This part carries the right-hand rubber mount of an 85 kg car drive unit past the electronics housing to the gearcase behind it. Taking the motor axis as origin, x to the back, y up and z outward from the gearcase's end face, there are three M10 threads, 21 mm deep, at (-179, 4), (-53, 170) and (124, 143); the mount's sleeve, 80.1 mm across and 45 long, lies along x at y 37, z 141 with its front face at x -124, and its M16 bolt needs a socket from behind; a coolant lid of 53 mm radius round (-45, -21) and (63, 30) has screw heads up to z 57.4. Drive torque loads the mount with 3.7 kN up or down, in spray and salt, and 300,000 are needed a year.

The load acts 141 mm out from the gearcase, so the feet see 3.7 x 141 = 520 Nm. A hollow shell standing on three spread legs takes that with little metal, and at this volume it is die cast in A380.

The shell's walls are about 5 mm on the steep sides and 6 mm on the slopes. It is open toward the gearcase, so the die forms its inside, and a slide forms the mount eye. The legs are bosses 22 mm across and 47 long. Their bolt holes stay as cast, 11 mm under the head and wider at the foot for draft. Only the feet and the eye are machined. The eye is bored to 80 mm, 0.1 tight on the sleeve, in a wall of 3.8 mm.

Behind the sleeve a 70 mm room lets the mount's core move, and a narrower hole passes the socket. The underside is relieved to z 61, 3.6 mm above the screw heads. An arch opens the front. The web roots still need blends, because I estimate stress above yield there without them.

The model, in FreeCAD:

```python
"""Bracket.

The origin is on the motor axis, with x to the back and y up; the gearcase's end face is at z = 156.
LEGS and ARCH are given in axes that are turned by -TILT about z."""

import math
import FreeCAD as App
import Part
from FreeCAD import Vector

TILT = 30
STOCK = 0.4  # on cast faces that are machined
WALL = 4
PIN_DRAFT = 0.025  # mm a mm, on core pins


def polar(r, angle, centre=(0, 0)):
    return centre[0] + r * math.cos(math.radians(angle)), centre[1] + r * math.sin(math.radians(angle))


def turned(point, angle):
    return polar(point[1], angle + 90, polar(point[0], angle))


def bearing_to(a, b):
    return math.degrees(math.atan2(b[1] - a[1], b[0] - a[0]))


EYE_FACE = -124
RIGHT_EYE = (37, 297)
LARGE_BUSH = (80, 45)
INVERTER_FACE = 156
LEGS = [(-157, -86), (-131, 121), (36, 186)]
LEG_R = 11
LEG_TOP = 203
ARCH = (15, 112, 109)
BRACKET = {LEG_TOP: [(-155, 2, 14), (-80, -2, 12), (105, 131, 12), (-58, 146, 14), (-126, 84, 14)],
           250: [(-118, 0, 10), (-81, -1, 10), (88, 127, 10), (-54, 128, 12), (-119, 77, 11)],
           297: [(-116, 0, 8), (-83, 0, 8), (0, 104, 9), (-66, 96, 10), (-116, 75, 8)],
           336: [(-113, 31, 8), (-89, 31, 8), (-84, 53, 8), (-99, 52, 8), (-113, 47, 8)]}
LEG_WEBS = [(-155, 18), (-81, 139), (76, 140)]
ARCH_BEAD = (9, 2.5)
BRACKET_BOSSES = [(-48, 125, 7, 268), (-28, 158, 3.6, 238)]
BRACKET_MARK = App.Placement(Vector(-140.3, 50, 226),
                             App.Rotation(Vector(0, 0, -1), Vector(), Vector(-0.85, 0.22, 0.48), "ZXY"))
LID_RELIEF = [(-104, -40), (120, -40), (120, 12), (48, 112), (-104, 20)]
BOLT_WAY = [(-48, 35), (-61, 34.7), (-61, 24), (-110, 22.8)]  # behind the eye, room for the core to travel and for a socket: depth, radius


def outline(circles, z=0, grow=0):
    """A belt round circles (x, y, r), listed anticlockwise."""
    circles = [((x, y), r + grow) for x, y, r in circles]
    pairs = list(zip(circles, circles[1:] + circles[:1]))
    ways = [bearing_to(a, b) - math.degrees(math.acos((ra - rb) / math.dist(a, b))) for (a, ra), (b, rb) in pairs]
    edges = []
    for ((a, ra), (b, rb)), before, way in zip(pairs, ways[-1:] + ways, ways):
        middle = before + (way - before) % 360 / 2
        edges.append(Part.Arc(*[Vector(*polar(ra, w, a), z) for w in (before, middle, way)]).toShape())
        edges.append(Part.LineSegment(Vector(*polar(ra, way, a), z), Vector(*polar(rb, way, b), z)).toShape())
    return Part.Wire(edges)


def tub(circles, *levels):
    """A drafted body on such an outline; a level is (z, how much the outline has grown there)."""
    return Part.makeLoft([outline(circles, z, grow) for z, grow in levels], True, True)


def cone(at, *levels):
    """A round boss or room; a level is (z, radius)."""
    points = [(0, levels[0][0]), *[(r, z) for z, r in levels], (0, levels[-1][0])]
    profile = Part.makePolygon([Vector(r, 0, z) for r, z in points + points[:1]])
    body = Part.Face(profile).revolve(Vector(0, 0, 0), Vector(0, 0, 1), 360)
    return body.translated(Vector(*at, 0))


def placed(body, placement):
    """A body, moved from the origin into another frame."""
    body.Placement = placement.multiply(body.Placement)
    return body


def gusset(root, toe, z0, z1, r=3):
    """A rib that a die draws: from root to toe at z0, running out at the root at z1."""
    full = outline([(*root, r), (*toe, r - 0.5)], z0)
    end = outline([(*root, r - 1), (*polar(2, bearing_to(root, toe), root), r - 1.1)], z1)
    return Part.makeLoft([full, end], True, True)


def bolt_pins(points, d, z0, z1):
    """Core pins for clearance holes that stay as cast: d at their narrow end, z1."""
    return [cone(at, (z0 - 1, d / 2 + PIN_DRAFT * (z1 - z0 + 1)), (z1, d / 2)) for at in points]


def rounded(points, r):
    """The circles that round a polygon's corners."""
    circles = []
    for a, b, c in zip(points[-1:] + points, points, points[1:] + points[:1]):
        half = (bearing_to(b, a) - bearing_to(b, c)) % 360 / 2
        circles.append((*polar(r / math.sin(math.radians(half)), bearing_to(b, c) + half, b), r))
    return circles


def bracket_room():
    """The shell's inside. It stops short of what the eye hides from the die."""
    levels = [outline(circles, z - 4, -4.6) for z, circles in BRACKET.items()]
    shell = Part.makeLoft([outline(BRACKET[LEG_TOP], 150, -4), *levels], True, True)
    (up, along), back, r = RIGHT_EYE, EYE_FACE + LARGE_BUSH[1], LARGE_BUSH[0] / 2 + WALL
    return shell.cut(tub(rounded([(-200, -100), (back, -100), (back, up + r), (-200, up + r)], 1), (along, 0), (along + r, 0.8)))


def arch(grow=0):
    cylinder = Part.makeCylinder(ARCH[2] + grow, 100, Vector(-100, *ARCH[:2]), Vector(-1, 0, 0))
    return cylinder.rotated(Vector(0, 0, 0), Vector(0, 0, 1), -TILT)


def arch_bead():
    body = Part.makeLoft([outline(BRACKET[z], z, ARCH_BEAD[1]) for z in (LEG_TOP, 250)], True, True)
    return body.common(arch(ARCH_BEAD[0]))


def bracket_reliefs():
    """The arch in front, and room for the coolant lid."""
    return [arch(), tub(rounded(LID_RELIEF, 6), (LEG_TOP - 1, 0.5), (217, 0))]


bush_d, bush_l = LARGE_BUSH
# The front face of the mount eye, looking out
eye = App.Placement(Vector(EYE_FACE, *RIGHT_EYE),
                    App.Rotation(Vector(0, -1, 1), Vector(), Vector(-1, 0, 0), "ZXY"))
legs = [turned(at, -TILT) for at in LEGS]

casting = Part.makeLoft([outline(circles, z) for z, circles in BRACKET.items()], True, True)
casting = casting.fuse(arch_bead())
casting = casting.multiFuse([cone(at, (LEG_TOP, r + 0.02 * (z - LEG_TOP)), (z - 1, r), (z, r - 1)) for *at, r, z in BRACKET_BOSSES])
casting = casting.fuse(placed(cone((0, 0), (-1, 9), (0, 8), (1, 6)), BRACKET_MARK))
for relief in bracket_reliefs():
    casting = casting.cut(relief)

casting = casting.multiFuse([cone(at, (INVERTER_FACE - STOCK, LEG_R), (LEG_TOP, LEG_R + 0.8)) for at in legs])
casting = casting.multiFuse([gusset(polar(9, bearing_to(at, web), at), web, LEG_TOP, z, 3.4)
                             for at, web, z in zip(legs, LEG_WEBS, (160, 160, 178))])
casting = casting.multiFuse([tub([(*at, LEG_R + 0.7), BRACKET[LEG_TOP][k]], (LEG_TOP, -0.1), (LEG_TOP - 6, -0.4))
                             for at, k in zip(legs, (0, 3, 2))])
for core in [bracket_room(), *bolt_pins(legs, 11, INVERTER_FACE - STOCK, LEG_TOP)]:
    casting = casting.cut(core)

casting = casting.fuse(placed(cone((0, 0), (0, bush_d / 2 + 3.8), (-bush_l, bush_d / 2 + 3.8)), eye))
casting = casting.cut(placed(cone((0, 0), (30, bush_d / 2 + 22), (0, bush_d / 2 + 3)), eye))
casting = casting.cut(placed(cone((0, 0), (1, bush_d / 2 - 0.3), (-bush_l - 3, bush_d / 2 - 1), *BOLT_WAY), eye))

# Takes the stock off the joint face
skim = Part.makeBox(900, 900, 2 * STOCK, Vector(-450, -450, INVERTER_FACE - 2 * STOCK))
bore = Part.makeCylinder(bush_d / 2, bush_l + 3, Vector(EYE_FACE - 1, *RIGHT_EYE), Vector(1, 0, 0))

result = casting.cut(skim).cut(bore).removeSplitter()
Part.show(result)
```
